The left forearm and hand of a poseable toy robot form one piece, which must fold from straight until the hand covers the shoulder, and stop at both ends. Datum: the elbow axis with the arm hanging, x outward along the axis, y back, z up.

The upper arm fills x = ±3.1. Its elbow has a flat underside at z = −5.6, reaching back to y = 7.2, and a flat front at y = −5.6. Its top lies within 27.6 mm of the axis. There the shoulder's knuckle fills x = −5.5 to 3.1 and stands forward to y = −6.2, from z = 20 up; the folded forearm must clear it too. The shoulder's side is at x = −5.8, and the folded hand passes it. The elbow pin points inward from x = 3.4 and has a knurled end, 6 mm across and 2.5 mm long, to be held fast here. The hand should reach about 30 mm from the elbow. Pupils push it with up to 10 N, also sideways. The outer face must be unbroken. The order is 200 a year.

To fold past the upper arm, the forearm has to lie beside it. It is a plate from x = 3.4 to 6.7, sintered in PA12, which is tough and needs no mould. Just below the pin, a sideways 10 N at the hand bends it by 260 N mm, or about 13 MPa.

The hand turns inward to x = −5.1, 0.7 mm clear of the shoulder. Its end is hollowed to 27.9 mm about the elbow, so it passes over the upper arm's top with 0.3 mm to spare. That leaves only 1.1 mm of nylon in the middle of the end wall.

A wedge-shaped ledge along the back edge makes both stops: its top lands under the elbow when the arm is straight, and its inner top corner meets the elbow's front when folded.

The 5.9 mm pocket grips the pin and leaves 0.8 mm of outer skin. It is the weak spot: if its walls alone carry the sideways push, they see 46 MPa, close to the nylon's limit. This needs a test.

CAD program (build123d, mm):

```python
"""Left forearm."""

from build123d import *

GAP = 0.3  # between the faces of two links
EDGE_R = 0.3  # softened edges
BEVEL = 1.2  # outer rims of hands and shins, inner lower rims of the hips
SMALL_D, LARGE_D = 4, 6.5  # reamed bores: in neck and arms; in shoulder turn, hips and knees
LEAD_IN = 0.3
STUB_D, STUB_L = {SMALL_D: 6, LARGE_D: 7}, {SMALL_D: 2.5, LARGE_D: 3.4}  # the knurled end, pressed in warm like an insert
STUB_GRIP = 0.1  # tight in its pocket before the knurl is raised
ARM_W = 6.2
ELBOW_R = 5.6
PLATE_T, PLATE_FRONT, PLATE_BACK, PLATE_TOP = 3.3, -4.8, 7.2, 7
FOREARM_L, HAND_L, HAND_W, HAND_FRONT = 29, 11.5, 11.8, -11
HAND_BEVEL = 0.8
PALM_R = 27.9  # about the elbow: the hand folds over the shoulder
LEDGE = [(5.6, -9.5), (2.9, -18), (4.6, -19.7)]
PLATE_X0 = ARM_W / 2 + GAP


def seat(at, axis, back):
    """The root of a pin: z along it, x toward the side given as back."""
    return Plane(origin=at, z_dir=axis, x_dir=back)


ELBOW_SEAT = seat((PLATE_X0, 0, 0), (-1, 0, 0), (0, 1, 0))


def chamfered_bore(d, depth, mouth):
    """A flat-bottomed hole from z = 0 upward, chamfered at its mouth."""
    with BuildPart() as hole:
        with BuildSketch(Plane.XZ):
            Polygon((0, 0), (d / 2 + mouth, 0), (d / 2, mouth), (d / 2, depth), (0, depth), align=None)
        revolve(axis=Axis.Z)
    return hole.part


def pocket(d):
    """The hole under a seat for a pin's knurled end."""
    with BuildPart() as hole:
        add(chamfered_bore(STUB_D[d] - STUB_GRIP, STUB_L[d], LEAD_IN / 2), rotation=(180, 0, 0))
    return hole.part


def side_plane(x):
    return Plane.YZ.offset(x)


def outer_edges(part):
    """The edges that a finger can feel: convex and not tangent."""
    beside = {}
    for face in part.faces():
        for edge in face.edges():
            beside.setdefault(edge, []).append(face)
    found = []
    for edge, faces in beside.items():
        at = edge.position_at(0.5)
        a, b = faces[0].normal_at(at), faces[-1].normal_at(at)
        if a.get_angle(b) > 20 and not part.is_inside(at + (a - b).normalized() * 0.02):
            found.append(edge)
    return ShapeList(found)


wrist_z, hand_x0 = HAND_L - FOREARM_L, PLATE_X0 + PLATE_T - HAND_W
hand = [(HAND_FRONT, wrist_z), (HAND_FRONT, -FOREARM_L), (PLATE_BACK - HAND_BEVEL, -FOREARM_L), (PLATE_BACK, HAND_BEVEL - FOREARM_L)]
with BuildPart() as forearm:
    # side plate, widening into the back of the hand
    with BuildSketch(side_plane(PLATE_X0)):
        Polygon((PLATE_BACK, PLATE_TOP), (PLATE_FRONT, PLATE_TOP), (PLATE_FRONT, wrist_z), *hand, align=None)
    extrude(amount=PLATE_T)
    rim = forearm.edges().group_by(Axis.X)[-1]
    chamfer(rim.filter_by(lambda edge: edge.center().Y > HAND_FRONT + 0.1 and abs(edge.center().Z - wrist_z) > 0.1), BEVEL)
    # end of the hand, hollowed about the elbow
    with BuildSketch(side_plane(hand_x0)):
        Polygon(*hand, (PLATE_BACK, wrist_z), align=None)
        Circle(PALM_R, mode=Mode.SUBTRACT)
    extrude(amount=PLATE_X0 - hand_x0)
    # ledge: the stop for the straight and the folded arm
    with BuildSketch(side_plane(hand_x0)):
        Polygon((PLATE_BACK, -ELBOW_R), (LEDGE[0][0], -ELBOW_R), *LEDGE, (PLATE_BACK, LEDGE[-1][1]), align=None)
    extrude(amount=PLATE_X0 - hand_x0)
    fillet(outer_edges(forearm.part), EDGE_R)
    with Locations(ELBOW_SEAT):
        add(pocket(SMALL_D), mode=Mode.SUBTRACT)

result = forearm.part
```
